The part leads air smoothly into the wheel of a centrifugal blower, without touching it. It stands still; the wheel turns at 2800 rpm and draws 0.13 m³/s.

Measure from the shaft's axis and the outer face of the casing's inlet sheet, z 0, with the wheel at negative z. The sheet is 2 mm steel with a hole of 172. The wheel's front plate has an eye of 140 and lies between z -20.5 and -22. Behind it the blades begin level with the eye's edge, 70 from the axis. Air that slips back between your part and the eye is lost, so reach through the eye and keep the gap small, but leave room for a welded wheel to run out a little. A flat finger guard, 200 across, is fixed on the outside of your part and needs a flat rim to sit on.

Return air at 5 to 40 °C, ahead of the fine filter. 600 a year are needed.

Air turning into a sharp-edged hole breaks away from the edge and narrows the stream. A bell mouth avoids that, and as a round shell of even thickness it suits metal spinning: one former is all the tooling that 600 a year need.

The sheet is 1 mm DC01. On the air side it curves with radius 19 into a throat of 132 bore. There the air runs at 0.13 m³/s / 0.0137 m² = 9.5 m/s.

The throat is 134 outside, which leaves 3 all round in the 140 eye for the wheel's runout. It reaches to z -24, 2 past the front plate's inner face, so that leaking air must turn back through a narrow ring.

The rim is 200 across. It laps the casing's hole by 14 for spot welds and gives the guard its flat seat. The closed end left by spinning is trimmed off. The ring is zinc plated after welding, which is enough ahead of the fine filter.

CAD program (CadQuery, mm):

```python
"""Inlet ring. A bell mouth that reaches through the impeller's eye, 2 past its front plate."""

import cadquery as cq

SCROLL_W = 70
CHEEK_T = 2
EYE_D = 140
DISC_Z = 8
DISC_T = 2
BLADE_W = 40
INLET_RING_D = 200
INLET_RING_T = 1
THROAT_D, INLET_REACH = EYE_D - 6, SCROLL_W + CHEEK_T - (DISC_Z + DISC_T + BLADE_W) + 2
BELL_R = 18  # inside bend radius
BACK_R = BELL_R + INLET_RING_T

result = (
    cq.Workplane("XZ")
    .moveTo(THROAT_D / 2, -INLET_REACH)
    .lineTo(THROAT_D / 2, -BELL_R)
    .tangentArcPoint((BELL_R, BELL_R), relative=True)
    .lineTo(INLET_RING_D / 2, 0)
    .lineTo(INLET_RING_D / 2, INLET_RING_T)
    .lineTo(THROAT_D / 2 + BELL_R, INLET_RING_T)
    .tangentArcPoint((-BACK_R, -BACK_R), relative=True)
    .lineTo(THROAT_D / 2 - INLET_RING_T, -INLET_REACH)
    .close()
    .revolve(360, (0, 0, 0), (0, 1, 0))
)
```
